An air chamber with a 96 mm bore, at 6 bar, is closed by a flat cover that beds metal to metal on its housing; this seal stops what creeps past that joint. It lies in a groove of the housing, 0.8 mm deep and 4 mm wide on a mean diameter of 104 mm about the bore's axis, which widens to 8.4 mm circles round two M5 cover screws at x = ±53, y = -4 mm, where the cover has 5.5 mm holes. Nothing moves, but the cover must still go right down to metal, with grease inside and coolant outside; 100 seals a year are needed.

The groove is given, so the rubber's section is the real choice. Nitrile stands air, grease and coolant. Sheet 1 mm thick is squeezed 20% in the 0.8 mm groove.

Rubber keeps its volume, so the band must have room to spread. At 2.6 mm wide it fills 2.6 of 3.2 mm², or 81%, and spreads to about 3.3 mm. A band as wide as the groove would hold the cover off its metal seat.

The two screws stand in the band's way, so it swells there into eyes 7.8 mm across with 5.5 mm holes. That leaves 1.15 mm of rubber all round each screw and no leak path through its hole. The flat outline is laser cut from sheet, so 100 a year need no cutting die.

The part in build123d (millimetres):

```python
"""Cover seal."""

import math
from typing import NamedTuple
from build123d import *

HOUSING_TOP = 140
COVER_T = 9
GASKET_T = 1
GASKET_D, GASKET_BAND, GASKET_GROOVE = 104, (2.6, 7.8), (4, 8.4)  # mean diameter; width, and diameter of the eyes round the side screws
COVER_SCREWS = [(0, -58), (0, 60), *[(s * x, y) for s in (1, -1) for x, y in ((53, -58), (53, -4), (42, 45))]]


def above(z):
    return Plane.XY.offset(z)


class Holes(NamedTuple):
    """Like holes in one face: drill and depth; tap (size, depth); reamed depth; flat counterbore (size, depth); 90 degree mouth.
    lead: the depth of a 60 degree mouth on a bored seat. behind: they enter from the plane's other side."""
    face: Plane
    at: list
    d: float
    depth: float
    tap: tuple = None
    ream: float = 0
    sink: tuple = None
    mouth: float = 0
    lead: float = 0
    behind: bool = False

    def places(self, down=0):
        """Each hole's place, so far under its mouth, with z out of the hole."""
        return [self.face.location * Pos(*p) * Rot(180 * self.behind, 0, 0) * Pos(0, 0, -down) for p in self.at]

    def seats(self):
        return self.places(self.sink[1] if self.sink else 0)

    @property
    def drill(self):
        return round(self.d - 0.2, 1) if self.ream else self.d


COVER_HOLES = Holes(above(HOUSING_TOP), COVER_SCREWS, 5.5, COVER_T + 0.5)
GASKET_EYES = [at for at in COVER_SCREWS if math.hypot(*at) < (GASKET_D + GASKET_GROOVE[0]) / 2]


def gasket_outline(width, eye):
    """A ring round the chamber, with an eye at each screw that stands in its way."""
    with BuildSketch() as ring:
        Circle((GASKET_D + width) / 2)
        Circle((GASKET_D - width) / 2, mode=Mode.SUBTRACT)
        with Locations(*GASKET_EYES):
            Circle(eye / 2)
    return ring.sketch


with BuildPart() as gasket:
    with BuildSketch():
        add(gasket_outline(*GASKET_BAND))
        with Locations(*GASKET_EYES):
            Circle(COVER_HOLES.d / 2, mode=Mode.SUBTRACT)
    extrude(amount=GASKET_T)

result = gasket.part
```
